Two fingers pull this handle to start a model car's engine.
- Pull: up to 60 N, in short sharp tugs, along the cord.
- The cord is 1.5 mm in diameter and ends in a knot, which must be out of the fingers' way and can be retied by the owner.
- A rubber sleeve, 5 mm outside, covers the cord next to the engine. The handle holds its end, 5 mm deep, in line with the cord.
- Hands are oily, and fuel with methanol and nitromethane gets on it.
- It hangs on the car while driving, so it should be light.
- Needed: 20,000 a year.

A T shape puts one finger on each side of the cord, so the pull stays central. At this volume it is injection moulded in PA6, which stands the fuel and is tough under tugs.

The bar is 40 mm long and 10 mm thick, with rounded ends. A solid bar of that thickness would sink and cool slowly, so two pockets, about 12 × 5.5 mm, core it out from one side and leave side walls of about 2.4 mm at the bar's axis.

The stem is 21 mm long to the bar's axis and tapers from 7.8 to 7.4 mm. Its mouth takes the sleeve, 5 mm deep, in a seat that narrows to 4.8 mm to grip it. Behind that the cord hole narrows to 2.4 mm and opens into a well of 5.2 mm for the knot. At 60 N the knot presses on 16.7 mm², or 3.6 MPa. The well opens through the top of the bar, where the knot can be retied. Fillets of 1.5 mm join stem and bar.

The part in CadQuery (millimetres):

```python
"""Handle. The stem lies along z, the bar along x; the far side of the bar is cored out."""

import cadquery as cq

HOSE_D = 5
HOSE_IN = 5
STEM_D = 7.4
STEM_L = 21
BAR_D = 10
BAR_L = 40
HANDLE_BORE = [(HOSE_D / 2, 0), (HOSE_D / 2 - 0.1, HOSE_IN), (1.6, HOSE_IN), (1.2, STEM_L - 4), (2.6, STEM_L - 3), (2.8, STEM_L + BAR_D)]  # hose seat, cord hole and knot well


def spun(outline):
    """An outline revolved about z, closed along the axis."""
    points = [(0, outline[0][1]), *outline, (0, outline[-1][1])]
    return cq.Workplane("XZ").polyline(points).close().revolve(360, (0, 0, 0), (0, 1, 0))


r, half = BAR_D / 2, BAR_L / 2
bar = (
    cq.Workplane("XY", origin=(0, 0, STEM_L))
    .moveTo(-half, 0)
    .lineTo(-half, r - 2.2)
    .radiusArc((2.4 - half, r), 2.4)
    .lineTo(half - 2.4, r)
    .radiusArc((half, r - 2.2), 2.4)
    .lineTo(half, 0)
    .close()
    .revolve(360, (0, 0, 0), (1, 0, 0))
)
stem = spun([(STEM_D / 2 - 0.3, 0), (STEM_D / 2, 0.3), (STEM_D / 2 + 0.2, STEM_L)])
handle = bar.union(stem).edges("%BSPLINE").fillet(1.5)

pocket_outline = (
    cq.Sketch()
    .push([(-(half + 2) / 2, 0), ((half + 2) / 2, 0)])
    .rect(half - 8, 5.6)
    .reset()
    .vertices()
    .fillet(2)
)
pockets = (
    cq.Workplane("XZ", origin=(0, r + 1, STEM_L))
    .placeSketch(pocket_outline)
    .extrude(r + 3.2, taper=2)
)

result = handle.cut(pockets).cut(spun(HANDLE_BORE))
```
